In a shaker incubator this part orbits with the drive and holds the slides of a draw-out platform. Origin: midway between the front pillars, on their top faces; y back, z up, mm.

- Rests on four 12 mm pillars at x ±77, y 0 and 180; M5 screws from above.
- Two slides, 27 wide, lie flat on top along x ±77, from y -22 to 198; the pillars' screws pass through their rails and hold them too.
- A lock catch, 24 across, is fixed on top at x 0, y -35.4.
- The platform above is 220 wide and draws 150 forward.
- Load: 2.2 kg on a 1.5 mm circle at 1,250 rpm, about 28 N sideways; a mistaken pull puts 100 N on the catch.
- Room: chamber floor at z -27, pillar seals up to z -5, side walls at x ±154.5, rear wall at y 211, water vessels above z 107.
- Keep it light, as its mass is shaken. Moist air at 60 °C, ethanol. 600 a year.

Thin sheet with bent edges gives stiffness for little shaken mass, so this is 1 mm 304 stainless, cut by laser and folded.

The floor lies directly on the pillars, with 5.5 mm holes for their screws. Both long edges turn up as cheeks, 79 mm high overall, which stiffen the floor under the slides. They stand 225 mm apart inside, so the 220 mm platform has 2.5 mm on each side. Their front edges slope back.

The front edge turns down 26 mm as an apron. It stiffens the sheet beside the catch, where a pull of 100 N arrives, and screens the pillar seals. It ends 2 mm above the chamber floor. At the rear the part stops at y 204, 7 mm short of the wall, ample for an orbit of 0.75 mm each way.

The floor also has a 12 mm hole under the catch and a grille of a hundred 4.5 mm holes towards the rear.

The part in build123d (millimetres):

```python
"""Carrier. The brief's origin lies at (0, 70, 147) here; the axes point the same way."""

from itertools import pairwise
from build123d import *

CUT = Mode.SUBTRACT
SIDES = (-1, 1)
CLEAR = {3: 3.4, 4: 4.5, 5: 5.5}  # clearance holes
T = 1
GRILLE, GRILLE_HOLE = ((9, 8), (15, 14), (21, 20), (27, 26), (33, 32)), 4.5  # in the carrier: radius and holes of each ring
CARRIER_X, CARRIER_Y, CARRIER_Z, APRON, CHEEK = 113.5, (22, 274), 148, 26, (50, 226)
GRILLE_Y = 220
SLIDE_X = 77
SLIDE_Y = 48
PILLAR_AT = (22, 202)
PILLARS = [(s * SLIDE_X, SLIDE_Y + y) for s in SIDES for y in PILLAR_AT]
TABLE_Y = 42
BARREL_D = 15
LOCK_AT = Vector(0, TABLE_Y - BARREL_D / 2, CARRIER_Z + 4)
NOSE_D = 6


def bent(along, points, t, start, end):
    """A folded strip from start to end along an axis. The points follow one face; the metal lies to their left."""
    plane = {"x": Plane.YZ.offset(start), "y": Plane.XZ.offset(-end), "z": Plane.XY.offset(start)}[along]
    face = [Vector(p) for p in points]
    left = [Vector(a.Y - b.Y, b.X - a.X).normalized() for a, b in pairwise(face)]
    other = [p + (m + n) * (t / (1 + m.dot(n))) for p, m, n in zip(face, left[:1] + left, left + left[-1:])]
    with BuildPart() as strip:
        with BuildSketch(plane) as section:
            Polygon(*face, *other[::-1], align=None)
            for p, q, (m, n) in zip(face[1:], other[1:], pairwise(left)):
                for corner, radius in zip((q, p) if m.cross(n).Z > 0 else (p, q), (t, 2 * t)):
                    fillet(section.vertices().sort_by_distance(corner)[0], radius)
        extrude(amount=end - start)
    return strip.part


def bores(seats, d, reach=6):
    """Holes that reach to both sides of each seat."""
    return [s * Solid.make_cylinder(d / 2, 2 * reach, Plane.XY.offset(-reach)) for s in seats]


def grille(at, rings, d):
    return bores([Pos(at) * p for r, count in rings for p in PolarLocations(r, count).locations], d)


(front, rear), low = CARRIER_Y, CARRIER_Z - T
with BuildPart() as carrier:
    add(bent("y", [(-CARRIER_X, CHEEK[1]), (-CARRIER_X, low), (CARRIER_X, low), (CARRIER_X, CHEEK[1])], T, front + 3, rear))
    with BuildSketch(Plane.YZ):
        Polygon((front + 3, CARRIER_Z + 8), CHEEK, (front + 3, CHEEK[1]), align=None)
    extrude(amount=CARRIER_X, both=True, mode=CUT)
    add(bent("x", [(front + 4, CARRIER_Z), (front, CARRIER_Z), (front, CARRIER_Z - APRON)], T, 2 * T - CARRIER_X, CARRIER_X - 2 * T))
    fillet(carrier.edges().filter_by(Axis.Y).group_by(Axis.Z)[0], 2)
    add(grille((0, GRILLE_Y, low), GRILLE, GRILLE_HOLE) + bores([Pos(*p, low) for p in PILLARS], CLEAR[5]) + bores([Pos(LOCK_AT)], 2 * NOSE_D), mode=CUT)

result = carrier.part
```
